This is the last turning part of a welding robot's wrist: the torch is bolted to it, and the torch's 24 mm cable runs through it. From the tool face as zero and into the wrist, a lip seal for a 75 mm track lies from 2 to 10 mm and a 70 × 100 × 13 crossed roller bearing from 23 to 36; there a ring gear with a 50 mm spigot, 3 mm long, and six M4 screws on a 61 mm circle clamps the bearing's inner ring, with the 2 mm collar of a cable bush, 49.6 mm across, under the spigot. The torch mount has a 55 mm recess 3.5 mm deep, six M4 screws on a 65 mm circle and a hole for a 4 mm dowel on the same circle; other tools centre in a 45 mm bore. The payload is 6 kg, 100 mm beyond the face and 50 mm off the axis, the drive peaks at 16 N m and 71 rpm, and 400 a year are needed.

Seal, bearing and torch must share one axis, so journal, seal track and pilot are ground. I turn the part from 42CrMo4 hollow bar, bought tempered. At 71 rpm the lip rubs at only 0.28 m/s, so the track needs no further hardening.

Outside, the 75 mm body is the seal track and ends in the bearing's shoulder. The seal goes on over the tool face, and the 0.5 mm chamfer drawn there leaves a 74 mm edge, wider than the relaxed lip, which can fold or be cut on it. A lead-in for a 75 mm shaft should start at 70.5 mm, and a taper cut that deep would leave only 0.75 mm of metal outside the tool screws' threads. So the edge keeps its small chamfer, and the seal goes on over a polished steel fitting sleeve that covers pilot and edge, with room inside for the dowel, which stands 4 mm out of the tool face. Its taper rises from 70 to 75.7 mm, and its skirt, 0.3 mm thick with 0.1 mm of play on the track, ends 4 mm from the tool face. The lip comes to rest more than 6 mm from that face, so the sleeve then draws off toward the tool. It is a workshop tool and goes out with the spare seals, since the same sleeve is needed whenever the seal is changed. The 70 mm journal is 12.7 mm long, 0.3 mm less than the bearing, so the ring gear presses on the inner ring and not on the flange. A 50 mm recess, 5 mm deep, centres the gear and holds the bush's collar.

On the tool side stands a 55 mm pilot, 3 mm high, round the 45 mm through bore. The M4 holes there are threaded 10 mm deep and turned 30° from those for the gear. The drive's 16 N m puts 16 / 0.0325 / 6 = 82 N on each tool screw. A reamed hole between two of them takes the dowel.

The model, in FreeCAD:

```python
"""Tool flange. The origin is the wrist's centre: the tool face lies at z = -116 and looks down, and +z points into the wrist."""

import math

import FreeCAD as App
import Part
from FreeCAD import Vector

FLANGE = 116  # wrist centre to tool face
REAMED = 0.1  # left a side for the reamer
DOWEL = 4
DOWEL_SET = 6
NIP = 0.3  # a piece that clamps a bearing ends this much short of its own seat, and so bears on the ring alone, which may be 0.15 under its width
PITCH = {3: 0.5, 4: 0.7, 5: 0.8, 6: 1, 8: 1.25, 10: 1.5, 12: 1.75, 16: 2}  # ISO metric coarse
TAP_DRILL = {3: 2.5, 4: 3.3, 5: 4.2, 6: 5, 8: 6.8, 10: 8.5, 12: 10.2}

UP, DOWN = Vector(0, 0, 1), Vector(0, 0, -1)


def polar(r, degrees):
    return r * math.cos(math.radians(degrees)), r * math.sin(math.radians(degrees))


def ring(d, n, start=0):
    return tuple(polar(d / 2, start + 360 * k / n) for k in range(n))


def turned(profile):
    """The solid of a half section (r, z) about z."""
    points = [Vector(r, 0, z) for r, z in profile]
    return Part.Face(Part.makePolygon(points + points[:1])).revolve(Vector(0, 0, 0), UP, 360)


def broken(profile, by=0.4):
    """A half section, drawn anticlockwise, with a chamfer on every square outside edge."""
    points, out = [Vector(r, 0, z) for r, z in profile], []
    for k, here in enumerate(points):
        come = (here - points[k - 1]).normalize()
        go = (points[(k + 1) % len(points)] - here).normalize()
        square = go.cross(come).y > 0.99
        out += [(p.x, p.z) for p in (here - come * by, here + go * by)] if square else [profile[k]]
    return out


def tap(z, way, size, depth, points):
    """Tapped holes that start at z and run that way into the metal."""
    drilled = depth + 3 * PITCH[size]
    tools = []
    for x, y in points:
        tools.append(Part.makeCylinder(size / 2, depth, Vector(x, y, z), way))
        tools.append(Part.makeCylinder(TAP_DRILL[size] / 2, drilled, Vector(x, y, z), way))
    return tools


def ream(z, way, d, depth, points):
    """Reamed holes that start at z and run that way into the metal."""
    core, drilled = d / 2 - REAMED, depth + 0.5
    tools = []
    for x, y in points:
        mouth = Vector(x, y, z)
        tools.append(Part.makeCylinder(d / 2, depth, mouth, way))
        tools.append(Part.makeCylinder(core, drilled, mouth, way))
        tools.append(Part.makeCone(core, 0, 0.3 * (d - 2 * REAMED), mouth + way * drilled, way))
    return tools


J6_GEAR_Z = -63
J6_BEARING_Z = -80
J6_BEARING_W = 13
J6_BEARING = 70
FLANGE_D = 75
FLANGE_PILOT = 55
FLANGE_BORE = 45
SCREW, SCREW_LENGTH = 4, 20
RING_GEAR_GRIP = J6_GEAR_Z - 4.5 - J6_BEARING_Z + NIP
RING_GEAR_THREAD = math.ceil(SCREW_LENGTH - RING_GEAR_GRIP + 2 * PITCH[SCREW])
TOOL_CIRCLE = 65
TOOL_DOWEL = (TOOL_CIRCLE / 2, 0)
RING_SPIGOT = 50
J6_BEARING_FOOT, BUSH_FOOT = J6_BEARING_Z - J6_BEARING_W, J6_BEARING_Z - 5.3
# The seal goes on over a tapered fitting sleeve: a full lead-in on its track would come too close to the tool screws' threads.
TOOL_FLANGE = broken([
    (FLANGE_BORE / 2, -FLANGE - 3), (FLANGE_PILOT / 2, -FLANGE - 3), (FLANGE_PILOT / 2, -FLANGE), (FLANGE_D / 2, -FLANGE), (FLANGE_D / 2, J6_BEARING_FOOT), (J6_BEARING / 2, J6_BEARING_FOOT),
    (J6_BEARING / 2, J6_BEARING_Z - NIP), (RING_SPIGOT / 2, J6_BEARING_Z - NIP), (RING_SPIGOT / 2, BUSH_FOOT), (FLANGE_BORE / 2, BUSH_FOOT),
], 0.5)
TOOL_FLANGE_CUTS = (
    tap(J6_BEARING_Z - NIP, DOWN, SCREW, RING_GEAR_THREAD, ring(61, 6))
    + tap(-FLANGE, UP, SCREW, 10, ring(TOOL_CIRCLE, 6, 30))
    + ream(-FLANGE, UP, DOWEL, DOWEL_SET, [TOOL_DOWEL])
)

result = turned(TOOL_FLANGE).cut(TOOL_FLANGE_CUTS)
Part.show(result)
```
